We need a holder for the small rollers that steer a hanging trolley along its rail.

The roller is 20 mm in diameter and 20 long, on a sleeve 21 long with a 5 mm bore; its axis is vertical. Take the roller's middle as the datum. The mounting wall is 15 mm behind the axis. Two M4 screws come through it, 14 mm above and below the datum, and stand 6 mm out of its face. The rail's edge runs past 10.25 mm in front of the axis, and nothing but the roller may touch it.

In the tightest bend the whole 25 kg robot pushes sideways with 25 × 0.8²/0.6 = 27 N; let one roller take it all. The roller must be changeable. Eight per robot make 1600 a year.

With 27 N at most, fit decides the shape rather than strength. I mill a fork from 6061-T6 bar, 14 mm wide and 35 mm high, with a 21 mm gap that takes the sleeve.

Each arm is 7 mm thick and has one M4 thread in its back, 14 mm from the middle, so the roller's push goes straight through the arms into the wall. The web between them is only 4.5 mm thick, which leaves 0.5 mm behind the roller. The threads are 9 mm deep for 6 mm of screw.

The roller's axle is an M5 countersunk screw, sunk in the upper arm and threaded into the lower one. Undoing it frees the roller and sleeve. The arms end 7 mm in front of the axis, 3.25 mm short of the rail, with their front corners chamfered 4 mm.

The model, in CadQuery:

```python
"""Roller fork. About the roller's middle; its back is toward +y."""

import cadquery as cq

BOGIE_GAP = 120
ROLLER_Y = 45
ROLLER_Z = 65
FORK_W, FORK_ARM, FORK_GAP, FORK_BACK, FORK_CHAMFER = 14, 7, 21, 4.5, 4
FORK_SCREW_Z = (ROLLER_Z - 14, ROLLER_Z + 14)
CLEAR = {2.5: 2.9, 3: 3.4, 4: 4.5, 5: 5.5, 6: 6.6}
SINK = {d: 2.24 * d for d in CLEAR}

back, half = BOGIE_GAP / 2 - ROLLER_Y, FORK_GAP / 2 + FORK_ARM

gap = (
    cq.Workplane("XY")
    .box(2 * FORK_W, FORK_W + back - FORK_BACK, FORK_GAP, centered=(True, False, True))
    .translate((0, -FORK_W, 0))
)

fork = (
    cq.Workplane("XY")
    .polyline([
        (FORK_W / 2 - FORK_CHAMFER, -FORK_W / 2),
        (FORK_W / 2, FORK_CHAMFER - FORK_W / 2),
        (FORK_W / 2, back),
        (-FORK_W / 2, back),
        (-FORK_W / 2, FORK_CHAMFER - FORK_W / 2),
        (FORK_CHAMFER - FORK_W / 2, -FORK_W / 2),
    ])
    .close()
    .extrude(half, both=True)
    .cut(gap)
    .faces(">Z").workplane(origin=(0, 0, 0))
    .cskHole(CLEAR[5], SINK[5], 90, depth=FORK_ARM)
    .faces("<Z").workplane(origin=(0, 0, 0))
    .hole(5, FORK_ARM)
    .faces(">Y").workplane(origin=(0, 0, 0))
    .pushPoints([(0, z - ROLLER_Z) for z in FORK_SCREW_Z])
    .hole(4, 9)
)

result = fork
```
